Floating outer shell of a robotic mower. Datum: ground under the rear axle, nose toward −y; mm; points apply to both sides.
- Room: 620 wide, 800 long, 360 high.
- Sits on four rubber sockets with 18 mm necks for a 3 mm wall, undersides at (128,-272,230) and (118,62,266). It shifts 10 each way.
- Wheels: 245 across, x 207 to 239, axle at z 122.5.
- Cover (3 thick) fixes at (96,-396,206) (184,-372,192) (128,-152,255); deck (3 thick) at (42,-226,288) (114,-62,268) (106,112,272). Both finish flush.
- Front bumper: (104,-505) (146,-482) (192,-448), z 130. Rear: (40,146) (150,142), z 232.
- Lamps at (137,-479,157.5); charging contacts at (21,-493,205); lead splitter at (9,-497,191); grip trays at (167,-42,286) (167,82,286).
- Collision: 140 N. Sun and rain.
- 20,000 a year.

A shell this large that lives in the sun asks for a weatherproof moulding: ASA, with walls of 3 mm.

Cover and deck lie on a land sunk 3.4 mm, their own 3 mm plus 0.4 mm of play, so they finish flush. Large windows are left in the land where they hide it, which saves mass on a part that must move easily.

The four sockets and the cover's and deck's screws sit in cups let down from the surface. The socket cups end in a 3 mm floor with an 18 mm hole, which the rubber neck snaps into. Bosses for bumpers and trays hang from the inside and are mostly cored right up to the wall, which lessens sink marks but does not prevent them: at their roots the bosses' own walls are about 3 mm thick, as thick as the skin, where 60% of it, 1.8 mm, is the usual limit. Before the mould is cut, each root that hangs from a visible face needs a groove round it in the skin's underside, 1 mm deep and 2 mm wide, to keep the mark faint; the model still lacks these grooves.

The lamps stand in a pocket and the contacts on a shelf, both open upward. The sides are cut away for the wheels and bumpers, and the mould parts along those edges. The shell therefore opens straight up and down, without slides. The nose band is sunk 0.9 mm into a nearly upright face, so it widens upward, from 30 mm at its foot to 34 mm at z 206, which gives its sides 1.8° of draft. A band that narrows from 44 mm to 34 mm over that height would lean 4.5° against the draw and hold the cavity.

The model, in build123d:

```python
"""Body."""

import math
from functools import cache
from build123d import *
from build123d.topology import SkipClean

SKIN = [
    [(0, -548, 45), (0, -547, 80), (0, -545, 102), (0, -541, 136), (0, -537, 209), (0, -500, 214), (0, -430, 222), (0, -380, 235), (0, -326, 284), (0, -297, 294), (0, -276, 301)],
    [(27, -547, 45), (27, -546, 80), (27, -544, 102), (26, -540, 136), (27, -535, 208), (31, -500, 213), (42, -430, 221), (28, -380, 235), (24, -325, 283), (10, -296, 294), (0, -273, 302)],
    [(57, -544, 45), (57, -543, 80), (56, -541, 102), (51, -531, 126), (45, -515, 163), (44, -496, 181), (52, -430, 213), (46, -379, 235), (41, -324, 281), (17, -293, 295), (0, -270, 303)],
    [(93, -537, 45), (93, -536, 80), (92, -534, 116), (91, -527, 138), (90, -508, 161), (88, -498, 179), (76, -428, 214), (60, -376, 236), (52, -321, 279), (22, -288, 296), (0, -267, 304)],
    [(158, -510, 45), (157, -509, 80), (156, -507, 116), (151, -496, 139), (143, -479, 161), (138, -469, 180), (108, -400, 229), (66, -350, 248), (56, -301, 288), (26, -277, 300), (0, -260, 306)],
    [(233, -453, 45), (232, -452, 80), (231, -450, 116), (221, -444, 141), (209, -437, 163), (200, -429, 182), (135, -360, 241), (70, -320, 258), (59, -278, 295), (29, -260, 305), (0, -248, 309)],
    [(257, -368, 45), (256, -368, 80), (254, -367, 118), (234, -362, 148), (218, -358, 184), (207, -355, 203), (145, -315, 250), (76, -285, 267), (63, -254, 299), (31, -238, 309), (0, -231, 312)],
    [(271, -285, 45), (270, -285, 84), (268, -285, 124), (238, -287, 156), (219, -286, 205), (206, -292, 222), (140, -265, 262), (83, -245, 274), (69, -224, 302), (34, -212, 312), (0, -208, 314)],
    [(280, -200, 45), (279, -200, 90), (276, -200, 134), (238, -226, 164), (202, -222, 232), (167, -216, 256), (130, -210, 269), (91, -198, 280), (76, -187, 305), (38, -179, 316), (0, -178, 316)],
    [(280, -125, 45), (275, -125, 150), (258, -129, 212), (172, -116, 268), (157, -116, 274), (143, -118, 278), (122, -124, 281), (101, -130, 284), (82, -130, 308), (41, -126, 320), (0, -126, 320)],
    [(278, -50, 45), (272, -52, 220), (234, -62, 283), (156, -52, 307), (141, -48, 283), (129, -48, 286), (117, -48, 288), (104, -48, 290), (84, -48, 311), (42, -56, 319), (0, -58, 319)],
    [(276, 22, 45), (270, 22, 226), (236, 20, 297), (152, 22, 320), (139, 22, 288), (127, 22, 290), (116, 22, 292), (105, 22, 294), (85, 22, 313), (42, 4, 318), (0, -4, 318)],
    [(272, 106, 45), (266, 104, 220), (231, 92, 287), (153, 96, 310), (139, 98, 292), (127, 98, 294), (116, 98, 295), (104, 98, 296), (83, 98, 314), (40, 58, 317), (0, 22, 318)],
    [(260, 156, 45), (254, 144, 205), (230, 130, 245), (150, 138, 272), (136, 139, 274), (126, 140, 276), (114, 141, 278), (102, 142, 281), (80, 141, 311), (34, 80, 316), (0, 32, 318)],
    [(150, 170, 45), (148, 164, 205), (145, 158, 246), (110, 156, 259), (102, 155, 264), (96, 154, 269), (90, 153, 274), (84, 152, 280), (58, 145, 311), (22, 86, 316), (0, 36, 318)],
    [(0, 171, 45), (0, 167, 205), (0, 162, 246), (0, 160, 259), (0, 159, 264), (0, 158, 269), (0, 157, 274), (0, 156, 280), (0, 148, 311), (0, 88, 316), (0, 38, 318)],
]
RIB_BLENDS = [None, 0.25, 0.3, 0.35, None, None, None, None, 0.3, None, 0.2, None, 0.15, 0.4, None, None]  # the share of each leg that a crease is rounded over; None flows through
LINE_BLENDS = [0, None, 0.14, 0.25, 0.3, 0.1, None, 0.16, 0.14, None, 0]
HEM_Z, WALL, SEAM = 45, 3, 0.4
SKIN_COVE = WALL / 2  # radius in the inside corners of the body and the deck
LAND, LAND_BACK = WALL + SEAM, 2 * WALL + SEAM  # depths of the sunk land that cover and deck lie on
DRAFT = 1.5
TALL_DRAFT = 0.7
RIB_COVE = 1.2
PILOT, PILOT_SMALL, PILOT_FINE = 3.3, 2.8, 2.3  # for thread-forming screws of 4.2, 3.5 and 2.9
CLEAR_SMALL = 3.9
COVER_EDGE = [(-9, -412), (53, -408, 10), (93, -514), (215, -470), (245, -340), (168, -228, 60), (145, -101)]
DECK_EDGE = [(133, -52, 8), (139, -40, 8), (138, 80, 10), (120, 100, 10), (92, 180), (-9, 180)]
COVER_HEM = [(-560, 165), (-440, 165, 60), (-290, 210, 40), (-240, 235), (60, 235), (100, 266), (200, 266), (200, 400), (-560, 400)]
BUMPER_TOP_Z = 130
BUMPER_TOP = [(-9, 20), (300, 20), (300, 138), (227, 138, 6), (215, BUMPER_TOP_Z, 20), (86, BUMPER_TOP_Z, 8), (57, 93, 8), (-9, 93)]  # (x, z)
BUMPER_END = [(-600, 20), (-338, 20), (-372, 119, 6), (-440, 148), (-600, 148)]
BUMPER_TABS = [(104, -505), (146, -482), (192, -448)]
ARCH = [(-148, 20), (-80, 182, 60), (-44, 214, 40), (200, 224), (200, 20)]
TAIL_TOP_Z, TAIL_HEM_Z, TAIL_X = 232, 72, 196
TAIL_TABS, TAIL_REST = [(40, 146), (150, 142)], 18
SPLITTER_AT = (0, -484, 191)
SPLITTER_SCREW = (9, -13)
LAMP_AT = (137, -479)
LAMP_TURN = 30
LAMP_Z = 157.5
LAMP_L = 96
LAMP_SCREW = (38, 13)
LAMP_LEAD = 12
LAMP_HOLE = 13  # for the lamp's sealed socket
GRIP_WINDOW, GRIP_Y, GRIP_Z = [(142, -44), (150, -24), (150, 62), (142, 78)], 20, 283
GRIP_SCREW_X, GRIP_SCREW_Y = 167, 62
CONTACT_AT = (21, -493, 205)
CONTACT_TILT = 7
CONTACT_L = 56
CONTACT_SCREW = (4.5, 13)
TAB_X = 4
TAB_HOLE = 7
NOSE_BAND, NOSE_BAND_Z, NOSE_BAND_Y, NOSE_BAND_DEPTH = (15, 17.8), 143, -455, 0.9  # half widths at its foot and at z 230; it widens upward to let the cavity go
DECK_FLAT, DECK_FLAT_Z = [(58, 50), (62, 175)], 309
COVER_SCREWS = [(96, -396, 206), (184, -372, 192), (128, -152, 255)]  # foot of each boss
DECK_SCREWS = [(42, -226, 288), (114, -62, 268), (106, 112, 272)]
DIMPLE_AT, DIMPLE_D, DIMPLE_Z = (0, -152), 7, 313.3  # keeps the sprue's scar clear of the deck
LAND_WINDOWS = [[(-9, -140), (68, -140), (68, 96), (-9, 96)], [(-9, -378), (160, -378), (160, -320), (95, -305), (85, -240), (-9, -240)]]
LID_Z = 183
HUMP_Z = 219
FRONT_POST, REAR_POST = (128, -272, LID_Z + WALL), (118, 62, HUMP_Z + WALL)  # the point each post leans about, POST_L under the middle of its socket
POST_L = 48


def sides(half):
    """A left half and its mirror image."""
    return [*half, *[(-p[0], *p[1:]) for p in reversed(half)]]


def oblong(w, l, x=0, y=0):
    return [(x - w / 2, y - l / 2), (x + w / 2, y - l / 2), (x + w / 2, y + l / 2), (x - w / 2, y + l / 2)]


def lean(height, draft=DRAFT):
    return abs(height) * math.tan(math.radians(draft))


def plan(points, radius=0, z=0, grow=0):
    """A polygon with rounded corners at height z, grown outward by grow."""
    if sum(a[0] * b[1] - a[1] * b[0] for a, b in zip(points, points[1:] + points[:1])) < 0:
        points = points[::-1]
    spots, corners = [Vector(p[0], p[1], z) for p in points], []
    for k, p in enumerate(spots):
        a, b = (p - spots[k - 1]).normalized(), (spots[(k + 1) % len(spots)] - p).normalized()
        turn = math.atan2(a.cross(b).Z, a.dot(b))
        p += Vector(a.Y + b.Y, -a.X - b.X) * (grow / (1 + a.dot(b)))
        r = points[k][2] if len(points[k]) > 2 else radius
        r = r and max(r + grow * math.copysign(1, turn), 0.3)
        t = r * math.tan(abs(turn) / 2)
        corners.append([p - a * t, p + (b - a).normalized() * (r / math.cos(turn / 2) - r), p + b * t] if r else [p])
    edges = []
    for last, corner in zip(corners[-1:] + corners, corners):
        edges.append(Edge.make_line(last[-1], corner[0]))
        if len(corner) > 1:
            edges.append(Edge.make_three_point_arc(*corner))
    return Face(Wire(edges))


def prism(points, radius, z0, z1, grow=0, on=Plane.XY):
    return Solid.extrude(on * plan(points, radius, z0, grow), on.z_dir * (z1 - z0))


def drafted(points, radius, root, tip, grow=0, draft=DRAFT):
    """A block that has its size at root and narrows toward tip."""
    block = Solid.make_loft([plan(points, radius, root, grow).outer_wire(), plan(points, radius, tip, grow - lean(tip - root, draft)).outer_wire()], ruled=True)
    if radius or any(len(p) > 2 for p in points):
        return block
    return Solid(Shell([Face(f.outer_wire()) for f in block.faces()]))  # all its sides are planes


def ribs(lines, t, tip, root, draft=TALL_DRAFT):
    """Ribs from point to point, t thick at their tips."""
    out = []
    for a, b in lines:
        n = Vector(b[1] - a[1], a[0] - b[0]).normalized() * t / 2
        out.append(drafted([(p[0] + s * n.X, p[1] + s * n.Y) for p, s in ((a, 1), (b, 1), (b, -1), (a, -1))], 0, root, tip, lean(tip - root, draft), draft))
    return out


def pegs(places, d, tip, root, draft=DRAFT):
    """Round bosses or core pins, d across at their tips."""
    ends = [Plane((p[0], p[1], tip), x_dir=(1, 0, 0), z_dir=(0, 0, root - tip)) for p in places]
    return [Solid.make_cone(d / 2, d / 2 + lean(tip - root, draft), abs(root - tip), end) if draft else Solid.make_cylinder(d / 2, abs(root - tip), end) for end in ends]


def rods(places, d, z0, z1):
    return pegs(places, d, min(z0, z1), max(z0, z1), 0)


def pilots(places, d, mouth, end):
    """Cored holes, d across at their mouths."""
    return pegs(places, d - 2 * lean(end - mouth, TALL_DRAFT), end, mouth, TALL_DRAFT)


def put(*solids):
    add([s for item in solids for s in (item if isinstance(item, list) else [item])], clean=False)


def cut(*solids):
    add([s for item in solids for s in (item if isinstance(item, list) else [item])], clean=False, mode=Mode.SUBTRACT)


def keep(solid):
    add(solid, clean=False, mode=Mode.INTERSECT)


def corners(part, way=-1):
    """The sharp inside corners of a solid, or with way 1 its outside ones."""
    first, found = {}, []
    for face in part.faces():
        for edge in face.edges():
            normal = face.normal_at(edge @ 0.5)
            other = first.setdefault(edge, normal)
            if normal.dot(other) < 0.8 and way * normal.cross(other).dot(edge % 0.5) > 0:
                found.append(edge)
    return found


def level(edges, *heights):
    """Those of the edges that lie flat at one of the heights."""
    return [e for e in edges if any(all(abs((e @ t).Z - z) < 0.01 for t in (0, 0.5, 1)) for z in heights)]


def rounded(solid, radius, *heights):
    """A block with its edges at these heights rounded."""
    return solid.fillet(radius, level(solid.edges(), *heights))


def whole(half):
    """A left half joined to its mirror image."""
    faces = [f for f in half.faces() if not (f.geom_type == GeomType.PLANE and all(abs(v.X) < 1e-4 for v in f.vertices()) and abs(f.normal_at().X) > 0.99)]
    return Solid(Shell(faces + [f.mirror(Plane.YZ) for f in faces]))


def spans(points, blends):
    """A polygon with rounded corners, as the poles of straights and parabolas; an end that flows through meets its mirror image."""
    out, last = [], None
    for k, (a, b, fa, fb) in enumerate(zip(points, points[1:], blends, blends[1:])):
        f = fa if fa is not None else 0.5 if fb is None else 1 - fb
        p, q = a + (b - a) * f, a + (b - a) * (f if fb is None else 1 - fb)
        if k:
            out.append([last, a, p])
        elif fa is None:
            out.append([Vector(0, (a.Y + p.Y) / 2, (a.Z + p.Z) / 2), (a + p) / 2, p])
        if None not in (fa, fb):
            out.append([p, q])
        last = q
    m = (last + points[-1]) / 2
    return out + ([[last, m, Vector(0, m.Y, m.Z)]] if blends[-1] is None else [])


def sunk_ribs(depth):
    """The ribs, each point moved in by depth from all the facets that meet there."""
    ribs = [[Vector(p) for p in rib] for rib in SKIN]
    out = []
    for i, rib in enumerate(ribs):
        out.append([])
        for j, p in enumerate(rib):
            k = min(j, len(rib) - 2)
            rounds = [(ribs[n][k] - rib[k]) * (n - i) for n in (i - 1, i + 1) if 0 <= n < len(ribs)]
            ups = [(rib[n] - rib[k]) * (n - k) for n in (k - 1, k + 1) if n >= 0]
            normals = [a.cross(b).normalized() for a in rounds for b in ups]
            normals += [Vector(-n.X, n.Y, n.Z) for n in normals if p.X == 0]
            move = Vector()
            for _ in range(6):
                move += sum((n * (1 - n.dot(move)) for n in normals), Vector()) / len(normals)
            q = p - move * depth
            out[-1].append(Vector(q.X if p.X else 0, q.Y, q.Z if j else HEM_Z - abs(depth)))
    return out


@cache
def skin(depth=0):
    """The left half of all that lies more than depth under the skin."""
    ribs = [spans(rib, LINE_BLENDS) for rib in sunk_ribs(depth)]
    bands = [list(zip(*[spans([rib[j][k] for rib in ribs], RIB_BLENDS) for k in range(len(span))])) for j, span in enumerate(ribs[0])]
    top = Shell([Face.make_bezier_surface(patch) for band in bands for patch in band])
    hem = [e for e in top.edges() if (e @ 0.5).Z < HEM_Z - abs(depth) + 1e-4]
    spine = [e for e in top.edges() if abs((e @ 0.5).X) < 1e-6]
    keel = Edge.make_line(bands[0][0][0][0], bands[0][-1][0][-1])
    return Solid(Shell([*top.faces(), Face(Wire([*hem, keel])), Face(Wire([*spine, keel]))]))


SIDE, FRONT = Plane.YZ, Plane.XZ
LAMP_PLANE = Pos(*LAMP_AT, LAMP_Z) * Rot(0, 0, LAMP_TURN)
CONTACT_PLANE = Pos(CONTACT_AT) * Rot(CONTACT_TILT, 0, 0)


def top_region(outline, grow):
    with BuildPart() as region:
        put(prism(outline, 0, 100, 380, grow))
        keep(prism(COVER_HEM, 0, -20, 300, grow, SIDE))
    return region.part


def bumper_region(grow=0):
    with BuildPart() as region:
        put(prism(BUMPER_TOP, 0, 300, 620, grow, FRONT))
        keep(prism(BUMPER_END, 0, -20, 320, grow, SIDE))
    return region.part


def tail_region(grow=0, hem=TAIL_HEM_Z):
    return prism([(-9, hem), (TAIL_X - 16, hem, 24), (TAIL_X, TAIL_TOP_Z - 30, 100), (TAIL_X - 4, TAIL_TOP_Z, 4), (-9, TAIL_TOP_Z)], 0, -200, -90, grow, FRONT)


def cups(feet, d, radius, drop=0):
    return [rounded(peg, radius, z - drop) for x, y, z in feet for peg in pegs([(x, y)], d, z - drop, z + 45, 2)]


def hanging_roots(room, *sets):
    """The edges of a room in which cups, bosses or pockets hang from the skin. Each set gives their feet and a radius that holds them."""
    middles = [(e, e @ 0.5) for e in corners(room, 1)]
    return [e for e, p in middles if p.X > 1 and any(PILOT < math.hypot(p.X - x, p.Y - y) < r and p.Z > z + 1.5 for feet, r in sets for x, y, z in feet)]


def hollow_bosses(places, foot, d=7.6):
    """Screw bosses that are cored right up to the wall they hang from."""
    return [peg.cut(hole) for peg, hole in zip(pegs(places, d, foot, foot + 45, 1), pilots(places, PILOT_SMALL, foot - 1, foot + 46))]


def splitter_screws():
    return [(s * SPLITTER_SCREW[0], SPLITTER_AT[1] + SPLITTER_SCREW[1]) for s in (1, -1)]


def socket_feet():
    return [(x, y, z + POST_L - 1) for x, y, z in (FRONT_POST, REAR_POST)]


def lamp_pocket(grow):
    return LAMP_PLANE * rounded(drafted(oblong(LAMP_L + 4, 45, 0, -0.5), 3, 60, -grow, grow + 1.6), SKIN_COVE + grow, -grow)


def contact_shelf(grow):
    shelf = drafted(oblong(60, CONTACT_L + 1, 30, 0), 2, 14, -grow, grow + 2.6, 10)
    return CONTACT_PLANE * (rounded(shelf, grow, -grow) if grow else shelf)


def deck_flat(sunk):
    return drafted(sides(DECK_FLAT), 6, 324 - sunk, DECK_FLAT_Z - sunk, 8 + sunk / 2, 35)


def nose_band():
    """A shallow band that runs up the nose and out on its crown."""
    foot, crown = NOSE_BAND
    with BuildPart() as band, SkipClean():
        put(prism([(-9, NOSE_BAND_Z), (foot, NOSE_BAND_Z, 5), (crown, 230), (-9, 230)], 0, -NOSE_BAND_Y, 560, 0, FRONT))
        cut(skin(NOSE_BAND_DEPTH))
    return band.part


@cache
def body_form():
    with BuildPart() as form, SkipClean():
        put(skin())
        cut(top_region(COVER_EDGE + DECK_EDGE, SEAM).cut(skin(LAND)))
        cut(lamp_pocket(0), contact_shelf(0), deck_flat(LAND))
        cut(nose_band())
        cut(cups(COVER_SCREWS + DECK_SCREWS, 10, RIB_COVE), cups(socket_feet(), 26, SKIN_COVE), pegs(TAIL_TABS[:1], 4.6, TAIL_TOP_Z + 18, 330, 1), pegs([DIMPLE_AT], DIMPLE_D, DIMPLE_Z, DIMPLE_Z + 2, 30))
    return form.part


def body_cutouts():
    """Where the skin is left open: for the front bumper, the wheel and the rear bumper."""
    return [bumper_region(SEAM), prism(ARCH, 0, 170, 300, 0, SIDE), tail_region(SEAM, 0), prism([(-9, 20), (172, 20), (172, 200), (-9, 200)], 0, -210, -80, 0, FRONT)]


def behind_lamp(depth):
    """All that lies so deep under the skin, less the lamp's pocket, which is rounded into it."""
    room = skin(depth).cut(lamp_pocket(2.5)).solid()
    return room.fillet(SKIN_COVE, hanging_roots(room, ([(*LAMP_AT, LAMP_Z - 9)], LAMP_L * 2 / 3)))


@cache
def body_room():
    grips = [(GRIP_SCREW_X, GRIP_Y + s * GRIP_SCREW_Y) for s in (-1, 1)]
    with BuildPart() as room, SkipClean():
        put(behind_lamp(WALL))
        cut(top_region(COVER_EDGE + DECK_EDGE, WALL).cut(behind_lamp(LAND_BACK)))
        cut(deck_flat(LAND_BACK), pegs([DIMPLE_AT], DIMPLE_D + 2, DIMPLE_Z - WALL, DIMPLE_Z - 1, 30))
        put(body_cutouts()[:2])
        put(body_cutouts()[2:])
        put([prism(w, 12, 150, 340) for w in LAND_WINDOWS], drafted(GRIP_WINDOW, 0, 270, 340, 0.4, TALL_DRAFT))
        cut(contact_shelf(2.5))
        cut(cups(COVER_SCREWS + DECK_SCREWS, 15, SKIN_COVE, 2.5), cups(socket_feet(), 31.5, SKIN_COVE, WALL))
        fillet(hanging_roots(room.part, (COVER_SCREWS + DECK_SCREWS, 9), (socket_feet(), 18), ([(*CONTACT_AT[:2], SPLITTER_AT[2])], CONTACT_L * 2 / 3)), SKIN_COVE)
        lamp_screws = [tuple((LAMP_PLANE * Pos(s * LAMP_SCREW[0], LAMP_SCREW[1])).position) for s in (-1, 1)]
        cut(hollow_bosses(BUMPER_TABS, BUMPER_TOP_Z), hollow_bosses(TAIL_TABS[1:], TAIL_TOP_Z), pegs(TAIL_TABS[:1], 8.5, TAIL_TOP_Z, 320, 1), hollow_bosses(grips, GRIP_Z + WALL), pegs(lamp_screws, 6.4, LAMP_Z - 8, LAMP_Z - 1))
        cut(hollow_bosses(splitter_screws()[:1], SPLITTER_AT[2]), ribs([((x, y - 3), (x, y - TAIL_REST)) for x, y in TAIL_TABS], 1.3, TAIL_TOP_Z, 320, 0.6))  # rests for the rear bumper's lugs
        fillet(hanging_roots(room.part, ([(*p, GRIP_Z) for p in grips] + [(*splitter_screws()[0], SPLITTER_AT[2])], 5.5)), RIB_COVE)
        put(pilots(TAIL_TABS[:1], PILOT_SMALL, TAIL_TOP_Z - 1, TAIL_TOP_Z + 15.5), pilots(lamp_screws, PILOT_FINE, LAMP_Z - 9, LAMP_Z + 1))
        put([rod for x, y, z in COVER_SCREWS + DECK_SCREWS for rod in rods([(x, y)], CLEAR_SMALL, z - 4, z + 1)], [rod for x, y, z in socket_feet() for rod in rods([(x, y)], 18, z - 4, z + 1)])
        put(rods([tuple((CONTACT_PLANE * Pos(CONTACT_SCREW[0], s * CONTACT_SCREW[1], -1.2)).position) for s in (-1, 1)], 3.6, 196, 209), rods([tuple((CONTACT_PLANE * Pos(TAB_X + 1, 0, -1.2)).position)], TAB_HOLE, 196, 209))  # two screws and the strip's tab
        put(rods([tuple((LAMP_PLANE * Pos(0, LAMP_LEAD)).position)], LAMP_HOLE, LAMP_Z - 4, LAMP_Z + 1))  # the lamp's socket
    return room.part


with BuildPart() as body, SkipClean():
    put(body_form())
    cut(body_room())

result = whole(body.part)
```
